This is the front housing of a narrow drive tray; it holds a lever, a button and two lights. Datum: x from its middle, y back from its face, z up from the tray's underside. Room: 15 wide, z 0 to 76. Must be V-0.

- Behind, at y 10.5: a 0.5 mm steel web and 0.1 mm spring strip, to be held through 2.45 mm holes at z 11.4, 31.6, 48.6, 67.4. Steel flanges run forward to y 4, inner faces at x ±6.9. Ears at x ±6.7 to 7.2 surround the lever's pin.
- Lever: 2 mm pin at y 5, z 5.2; hub 8.4 wide, radius 3.2; face plate's back at y 2.2. Stop it shut and at 54 degrees, against 40 N.
- Button: 11.2 wide, 2.2 mm trunnions at y 9.3, z 52.2, 13.5 overall. Its two feet stand at z 50.4, and the lever's catch, 7.2 wide, goes in between.
- Light noses: 2.8 x 1.2, at x ±3.2, z 72.3.
- End clip, of 0.1 mm spring steel: its eye, 4 mm across, lies ahead of the web round the fixing at z 67.4. Its two fingers, 3.5 wide at x ±3.35, come down on the housing's top at y 4.4 to 5.4, z 74.85.
- Air at z 16 to 47.

Yearly need: 300,000.

A trough open to the front holds lever and button and comes straight out of a mould, so I choose injection-moulded PC-ABS V0 with 0.6 degrees of draft. It is 14.8 mm wide, and the trough 11.8.

- Four 2.2 mm studs pass through web and strip and are heat-staked to 3.6 mm heads. One operation holds all three layers without fasteners.
- The cheeks close in to 8.8 mm round the hub. Their 1.95 mm holes grip the 2 mm pin.
- The cheeks' front stops the shut lever. Below the pin they are cut back to a land that meets its heel at 54 degrees.
- The button goes in through a hatch from behind. Its trunnion slots are open at the back, and the steel web closes them. Two ledges carry its feet.
- Two vents, 10.8 x 13 mm, pass the air.
- The light windows are 3 x 1.4 mm, with funnels that lead the noses in.

The model, in FreeCAD:

```python
"""Bezel."""

from math import cos, radians, sin, tan
import FreeCAD as App
import Part
from FreeCAD import Vector

DRIVE_GAP = 70.3
DRAFT, INSIDE_R = 0.6, 0.4
BEZEL_W, BEZEL_D, BEZEL_FOOT, BEZEL_TOP, BEZEL_EDGE = 14.8, 10.5, 0.5, 75, 0.6
HEAD_D, HEAD_Z = 2.3, 55.3
TROUGH_W, TROUGH_TOP, FLOOR_Y = 11.8, 69.4, 8.5
BOSS_X, BOSS_Z, HUB_WAY = 4.4, (11, 20), 8.6  # the cheeks are thicker round the pin
HATCH_W, HATCH_Z = 11.6, (50.3, 65.4)  # the button goes in from behind
VENT_W, VENT_H, VENT_MID, VENT_BAR = 10.8, 13, 31.6, 4.4
WINDOW_X, WINDOW_Z, WINDOW_W, WINDOW_H, FUNNEL = 3.2, 72.3, 3, 1.4, 0.3
REBATE_X, REBATE_Y = 6.8, 3.8
LAND_W, LAND_DEPTH = 4.8, 0.2
POCKET_W, POCKET_Y, POCKET_Z = 12, 1.4, (70.7, 74)  # room for the light pipes
LEDGE_X, LEDGE_Y, LEDGE_Z, LEDGE_H = 4.2, 3.7, 50.4, 1.2  # the button rests here, and the catch is led in between
STUD_Z = (11.4, VENT_MID, 48.6, 67.4)
STUD_D = 2.2
STUD_HEAD = (3.6, 0.9)
SHEET, SHEET_R = 0.5, 0.5
HINGE_RAIL_T = 1.4
LEG_Z = (HINGE_RAIL_T + SHEET, HINGE_RAIL_T + SHEET + DRIVE_GAP)
WEB_BACK = BEZEL_D + SHEET
WEB_Z = (LEG_Z[0] + SHEET_R, LEG_Z[1] - SHEET_R)
FLANGE_Z = (12.4, 68.8)
FORK_X = 6.7
FORK_R = 2
FORK_Y = (11.8, 15)
FORK_TOP = 8.4
KEEPER_W = 2.2
FOIL = 0.1
EYE_D = 4
HINGE, OPEN = (5, 5.2), 54
PIN_HOLE = 1.95
FACE_Y = -4.7
PLATE_Y = -2.8
HUB_R = 3.2
HUB_Z = (-4.2, 3.6)
HEEL = [(FACE_Y, -2.6), (-5.8, -7.1), (PLATE_Y, HUB_Z[0])]
HEEL_STOP = [(PLATE_Y + 0.3, -2.2), (PLATE_Y, -2.6), HEEL[2]]  # relief and land: the heel meets the cheeks far from the pin
LUG = [(-0.15, HUB_Z[0]), (0.1, -8.7), (1.8, -8.7), (HUB_R, -4.8)]
PIVOT = (9.3, 52.2)
TRUNNION_SLOT = 2.4


def outline(points, y, radii=None, inset=0):
    """A convex wire across the tray at depth y, drawn in by inset; only square corners take a radius."""
    points = [Vector(x, y, z) for x, z in points]
    radii = radii or [0] * len(points)
    corners = []
    for i, point in enumerate(points):
        a = (point - points[i - 1]).normalize()
        b = (points[(i + 1) % len(points)] - point).normalize()
        inward = (b - a) * (1 / a.cross(b).Length)
        corner = point + inward * inset
        if radii[i]:
            r = radii[i] - inset
            middle = point + inward * radii[i] - (b - a).normalize() * r
            corners.append((corner - a * r, middle, corner + b * r))
        else:
            corners.append((corner,))
    edges = []
    for corner, following in zip(corners, [*corners[1:], corners[0]]):
        if len(corner) == 3:
            edges.append(Part.Arc(*corner).toShape())
        edges.append(Part.makeLine(corner[-1], following[0]))
    return Part.Wire(edges)


def prism(points, start, end, taper=0, radii=None):
    """An outline in x and z, taken from depth start to depth end and narrowed by the taper."""
    wire = outline(points, start, radii)
    if not taper:
        return Part.Face(wire).extrude(Vector(0, end - start, 0))
    inset = abs(end - start) * tan(radians(taper))
    return Part.makeLoft([wire, outline(points, end, radii, inset)], True, True)


def side_prism(points, half, middle=None):
    """An outline in y and z, extruded by half each way; its first side can be an arc through middle."""
    corners = [Vector(-half, y, z) for y, z in points]
    edges = Part.makePolygon([*corners, corners[0]]).Edges
    if middle:
        edges[0] = Part.Arc(corners[0], Vector(-half, *middle), corners[1]).toShape()
    return Part.Face(Part.Wire(edges)).extrude(Vector(2 * half, 0, 0))


def upright_prism(points, low, high):
    """An outline in x and y, extruded from low to high."""
    corners = [Vector(x, y, low) for x, y in points]
    return Part.Face(Part.makePolygon([*corners, corners[0]])).extrude(Vector(0, 0, high - low))


def band(width, low, high, x=0):
    """A rectangle from low to high, centred on x."""
    left, right = x - width / 2, x + width / 2
    return [(left, low), (right, low), (right, high), (left, high)]


def both_sides(half):
    """An outline from its right half."""
    return [*half, *[(-x, y) for x, y in reversed(half)]]


def turned(point, angle, about=(0, 0)):
    c, s = cos(radians(angle)), sin(radians(angle))
    return about[0] + point[0] * c - point[1] * s, about[1] + point[0] * s + point[1] * c


def bezel_trough():
    # The slopes between the cheeks run on down inside the narrow part
    slope_end = (2 * BOSS_X - TROUGH_W / 2, 2 * BOSS_Z[0] - BOSS_Z[1])
    wide = prism(
        both_sides([slope_end, (TROUGH_W / 2, BOSS_Z[1]), (TROUGH_W / 2, TROUGH_TOP)]),
        HEAD_D,
        FLOOR_Y,
        DRAFT,
    )
    narrow = prism(band(2 * BOSS_X, -5, BOSS_Z[1]), HEAD_D, FLOOR_Y, DRAFT)
    # The floor's end slopes, to stop the open lever's hub
    stop = [turned((HUB_R, z), OPEN, HINGE) for z in (0, LUG[-1][1])]
    hub_way = side_prism([*stop, (stop[1][0], -5), (stop[0][0], -5)], HUB_WAY / 2)
    return wide.fuse(narrow).fuse(hub_way)


def bezel_nose():
    """What the cheeks give way to the lever's heel; its land is the opening stop."""
    radius = HINGE[0] - HEAD_D
    stop = [turned(point, OPEN, HINGE) for point in HEEL_STOP]
    return side_prism(
        [
            (HINGE[0] - radius, HINGE[1]),
            turned((-radius, 0), OPEN, HINGE),
            *stop,
            (stop[-1][0], -30),
            (0, -30),
            (0, HINGE[1]),
        ],
        40,
        middle=turned((-radius, 0), OPEN / 2, HINGE),
    )


def light_pocket():
    """The room for the light pipes, with a funnel to each window."""
    pocket = prism(band(POCKET_W, *POCKET_Z), BEZEL_D, POCKET_Y, DRAFT, [INSIDE_R] * 4)
    low, high = WINDOW_Z - WINDOW_H / 2 - FUNNEL, WINDOW_Z + WINDOW_H / 2 + FUNNEL
    for x in (-WINDOW_X, WINDOW_X):
        funnel = prism(band(WINDOW_W + 2 * FUNNEL, low, high, x), POCKET_Y, POCKET_Y - FUNNEL, 45)
        pocket = pocket.fuse(funnel)
    return pocket


def fork_ear(half, play=0):
    """An ear of the hinge fork in y and z, from the end of its bend."""
    start, middle, end = [turned((FORK_R + play, 0), angle, HINGE) for angle in (110, 186, 262)]
    return side_prism(
        [
            start,
            end,
            (FORK_Y[0], WEB_Z[0] - play),
            (FORK_Y[1], WEB_Z[0] - play),
            (FORK_Y[1], WEB_Z[0] + 1),
            (FORK_Y[0], FORK_TOP + 2 * play),
            (FLOOR_Y, FORK_TOP + play),
        ],
        half,
        middle,
    )


corner_r = BEZEL_EDGE + 0.2
body = prism(band(BEZEL_W, BEZEL_FOOT, BEZEL_TOP), HEAD_D, BEZEL_D, DRAFT, [0, 0, corner_r, corner_r])
head = prism(band(BEZEL_W, HEAD_Z, BEZEL_TOP), HEAD_D, 0, radii=[corner_r] * 4)
head = head.makeFillet(BEZEL_EDGE, [e for e in head.Edges if e.BoundBox.YMax < 0.01])
bezel = body.fuse(head)
bezel = bezel.cut(bezel_trough()).cut(bezel_nose())

# Bevelled opening round the button
bezel = bezel.cut(prism(band(TROUGH_W, HEAD_Z - 1, TROUGH_TOP), HEAD_D, 0))
bevel = upright_prism(
    both_sides([(TROUGH_W / 2 + BEZEL_EDGE, 0), (TROUGH_W / 2, 2 * BEZEL_EDGE)]),
    HEAD_Z - 1,
    TROUGH_TOP,
)
bezel = bezel.cut(bevel)

# Vents and the button's hatch
for low in (VENT_MID - VENT_BAR / 2 - VENT_H, VENT_MID + VENT_BAR / 2):
    vent = prism(band(VENT_W, low, low + VENT_H), FLOOR_Y, BEZEL_D, radii=[INSIDE_R] * 4)
    bezel = bezel.cut(vent)
hatch = prism(band(HATCH_W, *HATCH_Z), FLOOR_Y, BEZEL_D)
bezel = bezel.cut(hatch)

# Ledges for the button, with a funnel for the catch
for side in (1, -1):
    ledge = band(2.2, LEDGE_Z - LEDGE_H, LEDGE_Z, side * (LEDGE_X + 1.1))
    bezel = bezel.fuse(prism(ledge, FLOOR_Y, HEAD_D, DRAFT))
catch_funnel = upright_prism(
    both_sides([(HATCH_W / 2, HEAD_D), (LEDGE_X, LEDGE_Y)]),
    LEDGE_Z - LEDGE_H,
    LEDGE_Z,
)
bezel = bezel.cut(catch_funnel)

# Rebates for the frame's flanges, and lands for the end fingers
for side in (1, -1):
    rebate = band(2, FLANGE_Z[0] - 0.3, FLANGE_Z[1] + 0.3, side * (REBATE_X + 1))
    land = band(LAND_W, BEZEL_TOP - LAND_DEPTH, BEZEL_TOP + 2, side * (KEEPER_W + LAND_W) / 2)
    for recess in (rebate, land):
        bezel = bezel.cut(prism(recess, BEZEL_D, REBATE_Y, DRAFT))
bezel = bezel.removeSplitter()
rebate_edges = [
    e
    for e in bezel.Edges
    if e.Length > 50 and e.BoundBox.YMin > BEZEL_D - 0.01 and abs(e.CenterOfMass.x) > HATCH_W / 2 + 0.5
]
bezel = bezel.makeChamfer(0.25, rebate_edges)

# Seats for the fork's ears
for side in (1, -1):
    seat = prism(band(2, 0, FLANGE_Z[0], side * (FORK_X + 0.9)), BEZEL_D, HEAD_D, DRAFT)
    bezel = bezel.cut(seat.common(fork_ear(BEZEL_W, 0.1)))

# Light windows, and a recess for the end clip's eye
bezel = bezel.cut(light_pocket())
for x in (-WINDOW_X, WINDOW_X):
    window = band(WINDOW_W, WINDOW_Z - WINDOW_H / 2, WINDOW_Z + WINDOW_H / 2, x)
    bezel = bezel.cut(prism(window, HEAD_D, 0))
eye = prism(band(EYE_D + 0.4, HATCH_Z[1] - 1, BEZEL_TOP), BEZEL_D, BEZEL_D - FOIL)
bezel = bezel.cut(eye)

# Pin hole, and trunnion slots that the frame's web closes
pin = Part.makeCylinder(PIN_HOLE / 2, 2 * BEZEL_W, Vector(-BEZEL_W, *HINGE), Vector(1, 0, 0))
slot_r = TRUNNION_SLOT / 2
trunnions = side_prism(
    [
        (PIVOT[0], PIVOT[1] - slot_r),
        (PIVOT[0], PIVOT[1] + slot_r),
        (PIVOT[0] + 2, PIVOT[1] + slot_r),
        (PIVOT[0] + 2, PIVOT[1] - slot_r),
    ],
    BEZEL_W,
    middle=(PIVOT[0] - slot_r, PIVOT[1]),
)
bezel = bezel.cut(pin).cut(trunnions)

# Studs, heat-staked over the EMI spring
seat, (head_d, height) = WEB_BACK + FOIL, STUD_HEAD
for z in STUD_Z:
    foot = BEZEL_D - FOIL
    stud = Part.makeCylinder(STUD_D / 2, seat - foot, Vector(0, foot, z), Vector(0, 1, 0))
    stud_head = Part.makeCylinder(head_d / 2, height, Vector(0, seat, z), Vector(0, 1, 0))
    bezel = bezel.fuse(stud.fuse(stud_head))

result = bezel.removeSplitter()
Part.show(result)
```
